Design the tread of an adjustable footrest for a seated operator. It hangs between four lugs, welded to its sides, whose inner faces are 624 mm apart. From a zero line across the tread's top surface, the front clamp screws lie 173 mm forward and 25 mm up, the rear ones 174 mm back and 17 mm down; the front ones have 13 mm hexagons that turn just inside the lugs. A rubber mat, 600 mm wide, is glued on top, from 180 mm forward to 174 mm back. Feet may load it with 1,000 N anywhere, including the middle of the front edge. Shoes bring in dirt and some water. Yearly need: 50.

The load spans 624 mm, so the bending moment is 1,000 x 624/4 = 156 N·m. A flat 3 mm plate, 381 mm wide, would see about 270 MPa. I fold the front and back edges down 30 mm; spread over the whole section, the stress falls to about 98 MPa. With the load on the front edge, one skirt and half the plate carry it, at about 195 MPa. S235 would leave little margin there, so the sheet is S355.

The sides fold up 24 mm, keep shoes from sliding off and give the lugs a face to be welded to. A 20 mm round notch in each side clears the front hexagon.

Laser cutting and four bends with 6 mm inner radius make it without a special die. The folds stop short of the corners, so no corner has to be drawn or welded. Paint follows welding.

The model, in FreeCAD:

```python
"""Footrest pan."""

from math import sqrt
import FreeCAD as App
import Part
from FreeCAD import Vector

LEG_Y = 175
REST_HALF = 312
REST_T = 3
REST_R = 6
REST_FRONT = -192
REST_BACK = 186
REST_UPSTAND = 24
REST_SKIRT = 30
RIGHT = Vector(1, 0, 0)


def sketch(points):
    """A face from square corners (point, radius)."""
    corners = []
    for k, (p, r) in enumerate(points):
        a = (points[k - 1][0] - p).normalize()
        b = (points[(k + 1) % len(points)][0] - p).normalize()
        corners.append((p + a * r, p + (a + b) * (r * (1 - sqrt(0.5))), p + b * r))
    edges = []
    for k, (start, middle, end) in enumerate(corners):
        if points[k][1]:
            edges.append(Part.Arc(start, middle, end).toShape())
        edges.append(Part.LineSegment(end, corners[(k + 1) % len(corners)][0]).toShape())
    return Part.Face(Part.Wire(edges))


def strip(lo, hi, outer, inner, end, t, r):
    """The section of a sheet bent at both sides, as (u, v, radius); its web lies between outer and inner."""
    return [
        (lo, end, 0), (lo, outer, r + t), (hi, outer, r + t), (hi, end, 0),
        (hi - t, end, 0), (hi - t, inner, r), (lo + t, inner, r), (lo + t, end, 0),
    ]


t, relief = REST_T, REST_T + REST_R + 2

# pan with its side upstands
front, back = REST_FRONT + relief, REST_BACK - relief
upstands = strip(-REST_HALF, REST_HALF, -t, 0, REST_UPSTAND, t, REST_R)
pan = sketch([(Vector(u, front, v), r) for u, v, r in upstands]).extrude(Vector(0, back - front, 0))

# front and back skirts
half = REST_HALF - relief
skirts = strip(REST_FRONT - t / 2, REST_BACK + t / 2, 0, -t, -REST_SKIRT, t, REST_R)
skirt = sketch([(Vector(-half, u, v), r) for u, v, r in skirts]).extrude(Vector(2 * half, 0, 0))

p = pan.fuse(skirt).removeSplitter()
p = p.cut(Part.makeCylinder(20 / 2, 2 * REST_HALF, Vector(-REST_HALF, 2 - LEG_Y, REST_UPSTAND + 1), RIGHT))

result = p
Part.show(result)
```
